A rover's nylon wheel is held to its hub by four M5 button-head screws on a 32 mm circle, each tightened to about 2 kN. The heads are 9.5 mm across, and directly on the 4 mm nylon web they would sink in over time and lose their grip. Design what goes between heads and web.

It must pass over the hub's 20 mm spigot, which stands 6 mm out of the web, and lie within a flat recess 45 mm across. The joint transmits up to 8 N m and is exposed to sand and dew. 160 are needed a year.

Nylon creeps under steady pressure, so the task is to spread the load. Four bare heads touch 188 mm² in all, and 8 kN on that is 42 MPa. A single ring, 44 mm outside and 20.5 mm inside, touches about 1,095 mm² after its holes. Spread evenly, the pressure falls to 7 MPa.

The ring has to be stiff between the screws, so it is 3 mm S355 and not aluminium. One ring also serves all four screws, where loose washers would each have to fit between spigot and recess wall.

It is a flat laser-cut piece with four 5.5 mm holes. The outside leaves 0.5 mm to the recess all round, and the bore clears the spigot by 0.25 mm all round, so the hub alone centres the wheel. Tumbling takes off the burrs that would cut into the nylon, and blackening gives light protection against rust.

CAD program (CadQuery, mm):

```python
"""Clamp ring. It spreads the wheel screws' load, so that the rim doesn't creep under them."""

import cadquery as cq

WHEEL_PCD, WHEEL_SPIGOT, CLAMP_D = 32, 20, 44
THICK = 3
CLEAR = {2.5: 2.9, 3: 3.4, 4: 4.5, 5: 5.5}  # clearance holes

result = (
    cq.Workplane("XY")
    .circle(CLAMP_D / 2)
    .circle((WHEEL_SPIGOT + 0.5) / 2)
    .polarArray(WHEEL_PCD / 2, 45, 360, 4)
    .circle(CLEAR[5] / 2)
    .extrude(THICK)
)
```
